Where the dust bin of a robot vacuum cleaner sits on the chassis, air passes from one to the other and must not leak. We need the seal between them.

Datum: floor under the machine's centre, y forward, z up, mm. The chassis has an opening from x −29 to 29 and y 22 to 33 in a flat face at z 37.7, which ends at x −31.4 and 31.4 beside the opening, in an edge rounded by 0.5. The bin's floor has the same opening and rests at z 39.7; a 1.2 chamfer on its front edge leaves it flat for 2.2 ahead of the opening. The well's front wall stands about 3.9 ahead of the opening, with a radius of 1.2 at its foot. The bin is lowered from above and lifted out at every emptying, for years. Its catches let go at about 15 N, so the seal must push up with much less. Suction is up to 1 kPa; dust and hair pass through. The seal stays on the chassis. 60,000 a year.

Soft foam evens out the flatness of two mouldings at very little force. The gap is 2 mm, so the gasket is 3 mm thick when free and is squeezed by a third.

The ring is 3.3 mm wide all round, which just fits ahead of the opening; its edge climbs the radius at the wall's foot by 0.1 mm, which foam follows. Not all of that width is squeezed by a third: in front the bin's chamfer leaves 2.2 mm, and at the ends the chassis' flat face carries 2.4 mm and the last 0.9 mm runs out over its rounded edge. What is left still closes the whole way round. The whole ring is about 500 mm² of foam. At some 7 kPa it pushes the bin up with 3.5 N at most, well below the 15 N of the catches, and 7 kPa of contact is ample against 1 kPa of suction.

The inner edge follows the opening exactly, so no ledge collects hair. A flat ring of constant thickness is cut from self-adhesive roll on a steel-rule die and stuck to the chassis, where the bin comes down on it squarely and doesn't rub it.

The part in CadQuery (millimetres):

```python
"""Inlet gasket. x and y are the machine's; z = 0 is the chassis' face, 37.7 above the floor."""

import cadquery as cq

INLET = (-29, 29, 22, 33)
GASKET_T = 3


def rect(x0, x1, y0, y1, r, grow=0):
    return (
        cq.Workplane("XY")
        .center((x0 + x1) / 2, (y0 + y1) / 2)
        .rect(abs(x1 - x0) + 2 * grow, abs(y1 - y0) + 2 * grow)
        .extrude(GASKET_T)
        .edges("|Z")
        .fillet(r + grow)
    )


gasket = rect(*INLET, 0.6, 3.3).cut(rect(*INLET, 0.6))

result = gasket
```
